Eight of these go into every farm drive shaft, 160,000 a year in all. Each one carries a journal of a cross joint in a fork's ear.

Positions are from the joint's centre. The ear's bore is 35 mm, starts at about 35 mm, and has a circlip whose inner face is at 53.25 mm. The journal is 21.93 mm across and ends at 48.65 mm; its end bears on the cup and should have 0.1 mm of play. Between them run 26 loose needles, 3 x 23.8 mm. A 0.8 mm washer, 31.4 mm across, lies against the cup's mouth at 23.5 mm. A rubber seal grips a 32 mm round seat, 2.5 mm long, there.

The load is 15 kN across the journal, rocking 25° each way at 540 rpm. The cup must not creep in the ear. It is pressed in from outside, mouth first.

Needles running straight on the bore call for a hard surface, and 160,000 a year suits a pressed blank. So the cup is cold-extruded in 16MnCr5, turned at the mouth, case-hardened and ground inside and out. It has no undercut.

The outside is 35.05 mm, 0.05 mm tight in the ear, with a slim chamfer at the leading end. The bore is 28 mm, which leaves 0.07 mm of play over journal and needles before pressing in takes some of it. The wall, 3.5 mm and 2 mm at the neck, alone carries the part of the needle row inboard of the ear.

The floor is 4.5 mm thick at its edge, so its inner face stands at 48.75 mm and gives the journal its 0.1 mm. A 0.7 mm radius strengthens the corner, and the 25.25 mm depth leaves the needles clear of it. Outside, a 0.5 mm dish, 24 mm across, leaves a raised rim for the circlip to bear on.

The part in OpenSCAD (millimetres):

```openscad
// Bearing cup. z = 0 is its mouth, 23.5 mm from the joint's centre; z points outward, to the floor.

$fn = 96;

CUP_D = 35;
CUP_SPAN = 106.5;
CUP_TIGHT = 0.05;
CUP_MOUTH = 23.5;
CUP_CHAMFER = 0.6;
CUP_DISH_D = 24;
CUP_DISH = 0.5;
// floor and seal seat
CUP_FLOOR = 4.5;
FLOOR_R = 0.7;
CUP_NECK_D = 32;
CUP_NECK = 2.5;
JOURNAL_D = 22;
NEEDLE_D = 3;
CUP_BORE = JOURNAL_D + 2 * NEEDLE_D;
CUP_END = CUP_SPAN / 2;
CUP_L = CUP_END - CUP_MOUTH;

r = (CUP_D + CUP_TIGHT) / 2;
bore_r = CUP_BORE / 2;
neck_r = CUP_NECK_D / 2;
floor = CUP_L - CUP_FLOOR;

module cup() {
    rotate_extrude()
        polygon(concat(
            [[0, floor]],
            [for (a = [90 : -360 / $fn : 0])
                [bore_r - FLOOR_R + FLOOR_R * cos(a), floor - FLOOR_R + FLOOR_R * sin(a)]],
            [
                [bore_r, 0],
                [neck_r, 0],
                [neck_r, CUP_NECK],
                [r - CUP_CHAMFER, CUP_NECK],
                [r, CUP_NECK + 2 * CUP_CHAMFER],
                [r, CUP_L - CUP_CHAMFER],
                [r - CUP_CHAMFER, CUP_L],
                [CUP_DISH_D / 2, CUP_L],
                [CUP_DISH_D / 2 - CUP_DISH, CUP_L - CUP_DISH],
                [0, CUP_L - CUP_DISH]
            ]
        ));
}

cup();
```
